The camera cradle of a drone's gimbal hangs on one side, from this hub on the pitch motor's shaft. 20,000 a year.

Distances run from the motor's mounting face outward; angles are anticlockwise seen from the motor.

- Shaft: 3.98 mm, ending at 10; notch 0.5 deep, 2.2 long, at 7, facing 180°.
- Bearing's inner ring: 5.4 across, 0.6 inside the face; it stops the hub. The shield's bore is 7.
- Carrier: from 0 to 2. Screw heads, 3 across, reach 3.6 at radius 6.6, at 95, 180 and 265°. The outer two limit the hub's stop to 73° each side of 0°. With the camera level, as all angles here are given, that stop must stand at 27.5°.
- Fixed cover: end wall from 8.6 to 10, with a 23.8 hole for the hub to fill. Inside it, leads circle the hub at radius 12, then must pass the hub at radius 9.6, 0°, in a 2.2 mm bundle.
- Cradle: 2.8 mm wall at 26, 6 mm bore, three countersunk M2 × 6 screws at radius 5.7, at 60, 180 and 300°.

Load: 20 N, 35.5 mm beyond the cradle's face.

The hub has to carry the cradle, close the cover and let the leads through. I turn it from 6061, with shaft bore and cradle spigot in line.

A 6.2 nose, chamfered to 5.4, stops on the inner ring. From 4.2 to 9 the body is only 16.6 across, which leaves room for the leads' loose turn at radius 12. It also holds the M2 set screw at 7, and a 2.05 hole at 27.5° for the stop dowel.

From 9 to 20 a 23 mm drum fills the cover's hole with 0.4 all round. A 2.4 hole runs through it at radius 9.6 for the leads. The neck beyond is 16 across, so the leads come out beside it.

At 26 a 5.95 spigot, 1.5 long, centres the cradle, and three M2 threads hold it. The pull bends this joint with 0.71 N m, about 40 N on the worst screw.

CAD program (CadQuery, mm):

```python
"""Pitch hub. z = 0 is the motor's mounting face and outward is -z; 0° is +x.
PITCH_FACE, DRUM_Y and CRADLE_Y are measured from the drone's middle plane, toward the motor."""

import math
import cadquery as cq

SHIELD_L = 3.6
BEARING_W = 3
INNER_RING = 5.4
SHAFT_D = 4
BEARING_Z = SHIELD_L - BEARING_W
BOLT_R = 6.6
LEAD_R = 9.6
CARRIER_T = 2
NOSE_D = 6.2
STOP_ROOM = 2.2
HUB_BODY = 16.6
PIN_HOLE = 2.05
PIN_SEAT = 4.8
SPIGOT_L = 1.5
HUB_TAPPED = (3.8, 4.8)
SPIGOT_PLAY = 0.05
LONG_SET = 7
PITCH_FACE = 47
HUB_BOLT_R = 5.7
PITCH_HUB_BOLTS = (60, 180, 300)
SPIGOT_D = 6
LEAD_HOLE = 2.4
DRUM_D = 23
DRUM_Y = (27, 38)
NECK_D = 16
PITCH_STOP = 27.5  # the stop pin's turn, which centres its travel on the pitch range
CRADLE_Y = (-48, 21)


def polar(radius, angle):
    return radius * math.cos(math.radians(angle)), radius * math.sin(math.radians(angle))


def holes(d, points, z, depth):
    """Rounds of diameter d at the points, from z outward."""
    return cq.Workplane("XY", origin=(0, 0, z)).pushPoints(points).circle(d / 2).extrude(-depth)


shoulder = CARRIER_T + STOP_ROOM
drum, neck = PITCH_FACE - DRUM_Y[1], PITCH_FACE - DRUM_Y[0]
length = PITCH_FACE - CRADLE_Y[1]

hub = (
    cq.Workplane("XY", origin=(0, 0, BEARING_Z))
    .circle(NOSE_D / 2)
    .extrude(-(BEARING_Z + shoulder))
    .faces(">Z").edges().chamfer((NOSE_D - INNER_RING) / 2)
    .faces("<Z").workplane().circle(HUB_BODY / 2).extrude(drum - shoulder)
    .faces("<Z").workplane().circle(DRUM_D / 2).extrude(neck - drum)
    .faces("<Z").workplane().circle(NECK_D / 2).extrude(length - neck)
    .faces("<Z").workplane().circle((SPIGOT_D - SPIGOT_PLAY) / 2).extrude(SPIGOT_L)
    .faces("<Z").edges().chamfer(0.3)
)

# Shaft bore, stop pin and set screw.
hub = (
    hub.faces("<Z").workplane().hole(SHAFT_D)
    .cut(holes(PIN_HOLE, [polar(BOLT_R, PITCH_STOP)], -shoulder, PIN_SEAT))
    .cut(cq.Workplane("YZ", origin=(0, 0, -LONG_SET)).circle(1).extrude(-12))
)

bolts = [polar(HUB_BOLT_R, angle) for angle in PITCH_HUB_BOLTS]
hub = (
    hub.cut(holes(2, bolts, HUB_TAPPED[0] - length, HUB_TAPPED[0]))
    .cut(holes(1.6, bolts, HUB_TAPPED[1] - length, HUB_TAPPED[1]))
    .cut(holes(LEAD_HOLE, [(LEAD_R, 0)], -drum, neck - drum))  # way for the cradle's lead
)

result = hub
```
